- Encloses the piston drive of a moving pipetting head against splashes and fingers.
- Datum: centre of the nozzles' ends.
- Head plate: 78 mm wide, front face 36 mm behind, top 132 mm up. M3 threads in its sides, 40 mm behind: left at 108 and 125 mm up, right at 28 and 100 mm.
- Pump block: 78 mm wide, underside 13 mm up; M3 thread in its right side, 12.5 mm forward, 19 mm up.
- Inside: a moving lid reaches 16.5 mm forward and 60 mm up. A motor reaches 0.4 mm behind the datum and 110.5 mm up.
- Leads enter from above, 30 mm behind.
- Right side: a finger tab, 16 mm long fore and aft and centred on the datum, stands 40.3 mm out and up to 18.3 mm high. It is pushed down by hand.
- The arm passes 44 mm to the left.
- Wiped with 70% ethanol; 200 a year.

The cover is wiped with ethanol and carries no load, so 1 mm stainless 304 does without paint. It is laser cut, bent, welded at the corners and passivated; a mould would not pay at 200 a year.

- **Sides:** they lie against the head plate and pump block, 78 mm apart inside, and take five M3 screws. At 40 mm out, the left one leaves 4 mm to the arm.
- **Front:** upright to 53 mm, then sloping back by 28 mm over 81 mm. It follows what is inside, passing 1.9 mm from the lid at the top of its stroke and 1.4 mm from the motor's upper edge.
- **Top:** it ends 13 mm in front of the head plate, and the leads enter through that gap.
- **Lower edge:** 14.5 mm up, just above the block's underside, so it never reaches below the block.
- **Notch:** 7 mm high in the right side, behind the finger tab.
- **Skirt:** the front laps over the sides' edges, which gives the weld a closed corner.

The part in FreeCAD (millimetres):

```python
"""Head cover. The front skirt laps over the cheeks' edges, and the corners are welded shut."""

import math

import FreeCAD as App
import Part
from FreeCAD import Vector

RIGHT = Vector(0, 1, 0)
LEFT = Vector(0, -1, 0)
CLEAR = {2: 2.4, 2.5: 2.9, 3: 3.4, 4: 4.5, 5: 5.5}

HEAD_FACE = -36
HEAD_HALF = 39
SHROUD_T, SHROUD_BACK = 1, HEAD_FACE - 8
SHROUD = [(22, 14.5), (22, 53), (-6, 134), (HEAD_FACE + 13, 134)]
SHROUD_NOTCH = [(-30, 14.5), (-25, 21.5), (8.5, 21.5), (8.5, 14.5)]
SHROUD_SCREWS = [
    [Vector(HEAD_FACE - 4, y, z) for z in zs]
    for y, zs in ((-HEAD_HALF - SHROUD_T, (108, 125)), (HEAD_HALF + SHROUD_T, (28, 100)))
]  # the left ones lie above the arm, in reach of a key
SKIRT_SCREW = Vector(12.5, HEAD_HALF + SHROUD_T, 19)


def holes(points, d, depth, face):
    """Holes sunk from points on a face that looks the given way."""
    return [Part.makeCylinder(d / 2, depth, p, -face) for p in points]


def beside(points, t, normal):
    """The line that runs t to the left of points, seen against the normal."""
    left = [normal.cross((b - a).normalize()) for a, b in zip(points, points[1:])]
    return [p + (m + n) * (t / (1 + m.dot(n))) for p, m, n in zip(points, left[:1] + left, left + left[-1:])]


def outline(points, radii):
    """A polygon face, with each corner rounded to its radius (0 keeps it sharp)."""
    ends, arcs = [], []
    for k, (p, r) in enumerate(zip(points, radii)):
        if r == 0:
            ends.append((p, p))
            arcs.append(None)
            continue
        u = (points[k - 1] - p).normalize()
        v = (points[(k + 1) % len(points)] - p).normalize()
        half = u.getAngle(v) / 2
        start, stop = p + u * (r / math.tan(half)), p + v * (r / math.tan(half))
        middle = p + (u + v).normalize() * (r / math.sin(half) - r)
        ends.append((start, stop))
        arcs.append(Part.Arc(start, middle, stop).toShape())
    edges = []
    for k, arc in enumerate(arcs):
        if arc:
            edges.append(arc)
        edges.append(Part.LineSegment(ends[k][1], ends[(k + 1) % len(ends)][0]).toShape())
    return Part.Face(Part.Wire(edges))


def folded(points, along, t):
    """Sheet that lies to the left of points, bent left at each corner to an inner radius of t."""
    back = beside(points, t, Vector(along).normalize())
    bends = len(points) - 2
    radii = [0] + [2 * t] * bends + [0, 0] + [t] * bends + [0]
    return outline(points + back[::-1], radii).extrude(along)


t, side = SHROUD_T, HEAD_HALF + SHROUD_T
low, knee, top, end = [Vector(x, -side, z) for x, z in SHROUD]
slope, seam = top - knee, low.x - t - 0.1
a, b = beside([knee, top], 2 * t, LEFT)

front = folded([Vector(x, side - 2 * t, z) for x, z in SHROUD], LEFT * (2 * (side - 2 * t)), t)
skirt = Part.makeBox(t, 2 * side, knee.z - 7 - low.z, Vector(low.x - t, -side, low.z))

down = (knee - top).normalize()
inward = slope.cross(RIGHT).normalize()
corner = top + down * 2
bend = folded([corner + RIGHT * 10, corner, corner + inward * 10], down * (slope.Length - 4), t)
plate = Part.Face(Part.makePolygon([
    Vector(SHROUD_BACK, -side, low.z),
    Vector(seam, -side, low.z),
    Vector(seam, -side, a.z - 3),
    a,
    b,
    Vector(SHROUD_BACK, -side, b.z),
    Vector(SHROUD_BACK, -side, low.z),
])).extrude(RIGHT * t)
cheek = plate.fuse(bend)
shroud = front.multiFuse([skirt, cheek, cheek.mirror(Vector(0, 0, 0), RIGHT)]).removeSplitter()

# for the finger tab
notch = outline([Vector(x, HEAD_HALF, z) for x, z in SHROUD_NOTCH], [0, 2, 2, 0]).extrude(RIGHT * t)
shroud = shroud.cut(notch)
for points, face in zip((SHROUD_SCREWS[0], SHROUD_SCREWS[1] + [SKIRT_SCREW]), (LEFT, RIGHT)):
    shroud = shroud.cut(holes(points, CLEAR[3], t, face))

result = shroud.removeSplitter()
Part.show(result)
```
